- Purpose: a comfortable, non-slip cover for the steel handle of a hand punch.
- Datum: the tool's main rivet at 0,0; x toward the hand, y toward the handle's back.
- The handle is a nickel-plated channel of 1.5 mm steel, 11.5 mm wide outside and 8.5 inside, open toward the opposite handle. It is to be covered from about x 26 to its tip at x 108. Its depth falls from about 15 mm to 3 mm.
- Each cheek has 3 mm holes at (32, 20.5) and (56, 29.3). The spine has 2.5 mm holes at about x 43 and x 89, free for tooling.
- The hand presses with 130 N at x 94 in normal work and up to 300 N in abuse. The cover must not creep or turn.
- Bare, sometimes damp hands; no sharp steel may be felt.
- 100,000 a year; the maker has no dip line.

Without a dip line, moulding TPE straight over the plated handle is the practical way to get an even soft skin at this volume. TPE won't bond reliably to nickel, so the shape has to hold it. The material covers both faces of the cheeks, wraps their rims and runs through the four cheek holes.

The skin is 1.1 mm outside and the lining 1.35 mm inside, with 1° of draft toward the open side. The rims have 1.3 mm radii, because the fingers bear on them. The cover runs about 6 mm past the steel's tip, so no edge reaches the palm.

The steel must not shift under moulding pressure. A strip 4.4 mm wide inside the spine therefore stays bare: there the handle lies on a rib of the mould's core, with two pegs in the spine's holes. The melt outside presses it onto that rib.

The model, in CadQuery:

```python
"""Grip."""

from math import cos, radians, sin, tan
import cadquery as cq

SCREW_X, SCREW_Y = -16.8, 9.8
SLIDER_X, SLIDER_Y = 16.5, 12.8  # almost as far behind as the screw is in front, which keeps the jaws parallel
SCREW_HOLE, MAIN_HOLE, SLIDER_HOLE = 5, 4.9, 3.8
THREAD_HOLE, SLIDER_TENON_HOLE = 3.6, 2.5  # in the cheek that a shoulder bears on
SHEET, EYE_R = 1.5, 5.3
SPINE_R = 2.5 * SHEET
SHANK_W, SIDE_PLAY = 8, 0.25  # the jaws between the cheeks
INSIDE = SHANK_W / 2 + SIDE_PLAY
OUTSIDE = INSIDE + SHEET
CROWN, CROWN_SLOPE = [(-30, 2), (56, 35.9), (120, 37.5)], 26.5  # two arcs along the back of the channel
BACK = [(-12.5, -2.4), (1.5, 10.7), (18.8, 21)]  # the cheek's edge from the eye to the spine
THROAT_R, NOTCH_R, SPINE_LEAN = 3, 2, 20  # its two hollow corners, and the spine's front edge
BELLY = [(4, -7.8), (22.5, 7)]  # the cheek's other edge, which runs on as the channel's rim
RIM = [(32, 15), (41, 19.3), (54, 24.7), (67, 29.9), (80, 33.5), (93, 35.3), (103, 36), (108, 36.8)]  # inside the grip
ANCHOR_D, ANCHORS = 3, [(32, 20.5), (56, 29.3)]  # the grip runs through these holes in both cheeks
LOCATOR_D, LOCATORS = 2.5, (0.5, 0.8)  # holes for the pegs of die and mould, as shares of the crown's length
SKIN, LINING, GRIP_EDGE_R = 1.1, 1.35, 1.3
GRIP_DRAFT = 1
REST_W, REST_END, PEG_L = 4.4, 106, 1.1  # a bare strip inside the spine, where the steel lies on the mould's core
GRIP_MOUTH, GRIP_LEAN = (25.9, 8.6), 9
GRIP_RIM = [(32.4, 13.8), (41, 18), (54, 23.4), (67, 28.6), (80, 32.3), (93, 34.1), (105, 35), (111, 36.4), (115, 40.5)]


def toward(angle, length=1):
    return cq.Vector(length * cos(radians(angle)), length * sin(radians(angle)), 0)


def crown():
    start, middle, end = (cq.Vector(*point) for point in CROWN)
    first = cq.Edge.makeTangentArc(start, toward(CROWN_SLOPE), middle)
    second = cq.Edge.makeTangentArc(middle, first.tangentAt(1), end)
    return cq.Wire.assembleEdges([first, second])


def channel(inset, taper=0, depth=35):
    """The solid that the channel's outer face bounds, moved in by inset."""
    path, half = crown(), OUTSIDE - inset
    foot = half + (depth - inset) * tan(radians(taper))
    section = (
        cq.Sketch()
        .polygon([(-half, inset), (half, inset), (foot, depth), (-foot, depth), (-half, inset)])
        .vertices("<Y")
        .fillet(SPINE_R - inset)
    )
    plane = cq.Plane(origin=path.positionAt(0), xDir=(0, 0, 1), normal=path.tangentAt(0))
    return cq.Workplane(plane).placeSketch(section).sweep(path, transition="transformed")


def handle_blank():
    under, ahead, over = (cq.Vector(SCREW_X, -SCREW_Y) + toward(a, EYE_R) for a in (-80, 180, 108))
    notch = toward(90 + SPINE_LEAN, 6) + cq.Vector(*BACK[-1])
    belly = cq.Workplane("XY").moveTo(over.x, over.y).threePointArc(ahead, under).threePointArc(*BELLY)
    rim_end = cq.Vector(*RIM[-1]) - cq.Vector(*RIM[-2])
    return (
        belly.spline(RIM, tangents=[belly.val().tangentAt(1), rim_end], includeCurrent=True)
        .lineTo(RIM[-1][0], 45)
        .lineTo(notch.x, 45)
        .lineTo(notch.x, notch.y)
        .lineTo(*BACK[-1])
        .threePointArc(BACK[1], BACK[0])
        .close()
        .extrude(10, both=True)
        .edges(cq.selectors.NearestToPointSelector((*BACK[0], 0)))
        .fillet(THROAT_R)
        .edges(cq.selectors.NearestToPointSelector((*BACK[-1], 0)))
        .fillet(NOTCH_R)
    )


def cheek_holes():
    """Place and diameter of each hole, on the outer face of its cheek."""
    return [((SCREW_X, -SCREW_Y, -OUTSIDE), SCREW_HOLE), ((SCREW_X, -SCREW_Y, OUTSIDE), THREAD_HOLE),
            ((0, 0, -OUTSIDE), MAIN_HOLE), ((0, 0, OUTSIDE), MAIN_HOLE),
            ((SLIDER_X, SLIDER_Y, OUTSIDE), SLIDER_HOLE), ((SLIDER_X, SLIDER_Y, -OUTSIDE), SLIDER_TENON_HOLE),
            *[((x, y, z), ANCHOR_D) for x, y in ANCHORS for z in (OUTSIDE, -OUTSIDE)]]


def make_inner_handle():
    part = handle_blank().intersect(channel(0)).cut(channel(SHEET))
    for place, d in cheek_holes():
        part = part.cut(cq.Workplane("XY", origin=place).cylinder(4 * SHEET, d / 2))
    for share in LOCATORS:
        plane = cq.Plane(origin=crown().positionAt(share), xDir=(0, 0, 1), normal=toward(90 + GRIP_LEAN))
        part = part.cut(cq.Workplane(plane).cylinder(4 * SHEET, LOCATOR_D / 2))
    return part


def core_rest():
    """The rib of the mould's core that carries the spine; it stands on into the locating holes as pegs."""
    return (
        cq.Workplane("XY")
        .box(100, 60, REST_W)
        .translate((-50, 0, 0))
        .rotate((0, 0, 0), (0, 0, 1), GRIP_LEAN)
        .translate((REST_END, RIM[-1][1], 0))
        .intersect(channel(SHEET - PEG_L))
    )


def grip_skin():
    """The grip, with the steel's room still filled."""
    top = toward(90 + GRIP_LEAN, 40) + cq.Vector(*GRIP_MOUTH)
    return (
        cq.Workplane("XY")
        .moveTo(*GRIP_MOUTH)
        .spline(GRIP_RIM, includeCurrent=True)
        .lineTo(GRIP_RIM[-1][0], top.y)
        .lineTo(top.x, top.y)
        .close()
        .extrude(10, both=True)
        .intersect(channel(-SKIN, GRIP_DRAFT))
        .cut(channel(SHEET + LINING, GRIP_DRAFT))
        # the rim's long edges on both cheeks; the fillet runs on around the spine
        .faces("%EXTRUSION")
        .edges()
        .filter(lambda e: e.BoundingBox().xlen > 0.01 and abs(e.Center().z) > 0.01)
        .fillet(GRIP_EDGE_R)
        .cut(core_rest())
    )


result = grip_skin().cut(make_inner_handle())
```
